A gripper lifts a stack of crates by its lowest rim. This is the ledge that slides under that rim, one on each side. Datums: the crate's side face, and its rear end.

- The crate is 600 mm long. Its foot is set back 20 mm from the side and leaves a gap 12 mm high under the rim.
- The ledge joins two steel posts and the 31.75 mm square rail between them, all standing on it, 1 mm outside the crate. The posts are 38.1 mm wide and 63.5 mm deep, centred 146 and 586 mm from the rear end.
- Other posts stand 5 mm behind the crate.
- The jaw moves 50 mm sideways. It may arrive slightly high against the rim.
- 500 N a side. Hands clean it daily.
- 400 a year, left and right together.

The ledge reaches 16 mm under the rim and stays 4 mm off the foot. When the jaw opens, that leaves 34 mm clear beside the crate.

It is a 600 x 58 mm strip of 304, 3.04 mm thick, laser-cut and welded under posts and rail. The weak spot is the rear end, which runs 122 mm past its post. It carries about 100 N there, and the strip, thinned at its edges, sees 100 x 61 / 78 = 78 MPa. In the 12 mm gap this thickness leaves 9 mm for errors in height.

The upper face is ground to a 20 degree ramp that ends in a 0.8 mm nose, so a ledge that arrives high slides under the rim and doesn't ram it. Both long edges have the ramp: the posts are not central, and this way one piece serves either side. The lower rim is broken 0.4 mm for the cleaners' hands. The same hands meet the upper edge of the free rear end, which laser and grinding leave sharp, so it is broken 0.4 mm too, down the ramps and round both corners. This break runs out at the noses: 0.4 mm above and 0.4 mm below would use up their 0.8 mm and leave a ridge.

The part in FreeCAD (millimetres):

```python
"""Jaw ledge. Both long edges have the ramp, so that it serves either jaw.

x = 0 is midway between the posts, 366 from the crate's rear end, and x runs toward its front; y = 0 is the strip's middle, 13 outside the crate's side face; z = 0 is the underside.
CRATE_X and GRIP_MID are measured along the crate from the gripper's axis.
"""

import math
import FreeCAD as App
import Part
from FreeCAD import Vector

EDGE_BREAK = 0.4  # off a cut edge that a hand meets

CRATE_X = (-100, 500)
END_PLAY = 5
POST_W = 38.1
POST_SPAN = 440
GRIP_MID = CRATE_X[1] + END_PLAY - POST_W / 2 - POST_SPAN / 2
JAW_LEDGE_W = 58
JAW_LEDGE_T = 3.04
LIP_NOSE, LIP_BEVEL = 0.8, 20  # a ledge's upper face is ground to a ramp


def across_x(points, x0, x1):
    """A half section (y, z), mirrored about y = 0 and drawn out along x."""
    section = [Vector(x0, y, z) for y, z in points + [(-y, z) for y, z in points[::-1]]]
    return Part.Face(Part.makePolygon(section + section[:1])).extrude(Vector(x1 - x0, 0, 0))


def oblong_plate(x0, x1, y0, y1, r, thickness):
    box = Part.makeBox(x1 - x0, y1 - y0, thickness, Vector(x0, y0, 0))
    corners = [e for e in box.Edges if abs(e.CenterOfMass.z - thickness / 2) < 0.01]
    return box.makeFillet(r, corners)


def cut_above(shape, spot, way):
    """Takes off what lies beyond the plane through spot, on the side that way points to."""
    size = 200
    waste = Part.makeBox(size, size, size, Vector(-size / 2, -size / 2, 0))
    waste.Placement = App.Placement(Vector(*spot), App.Rotation(Vector(0, 0, 1), Vector(*way)))
    return shape.cut(waste)


rear, front, r = CRATE_X[0] + END_PLAY - GRIP_MID, POST_SPAN / 2 + POST_W / 2, 4
run, edge = (JAW_LEDGE_T - LIP_NOSE) / math.tan(math.radians(LIP_BEVEL)), JAW_LEDGE_W / 2

ledge = oblong_plate(rear, front, -edge, edge, r, JAW_LEDGE_T)
ledge = ledge.makeChamfer(EDGE_BREAK, [e for e in ledge.Edges if abs(e.CenterOfMass.z) < 0.01])
ledge = ledge.common(across_x([(edge, 0), (edge, LIP_NOSE), (edge - run, JAW_LEDGE_T)], -POST_SPAN, POST_SPAN))

# Flats break the upper edge of the free rear end: one along the top, the others down each ramp and round its corner, to run out at the nose
slope, x, y = math.tan(math.radians(LIP_BEVEL)), rear + r, edge - r
flats = [((x - r, 0, JAW_LEDGE_T - EDGE_BREAK), (-1, 0, 1))]
for turn in (0, 22.5, 45, 67.5):
    back, out = math.cos(math.radians(turn)), math.sin(math.radians(turn))
    for side in (1, -1):
        flats.append(((x - r * back, side * (y + r * out), LIP_NOSE + (edge - y - r * out) * slope - EDGE_BREAK), (-back, side * (out + slope), 1)))
for spot, way in flats:
    ledge = cut_above(ledge, spot, way)

result = ledge.removeSplitter()
Part.show(result)
```
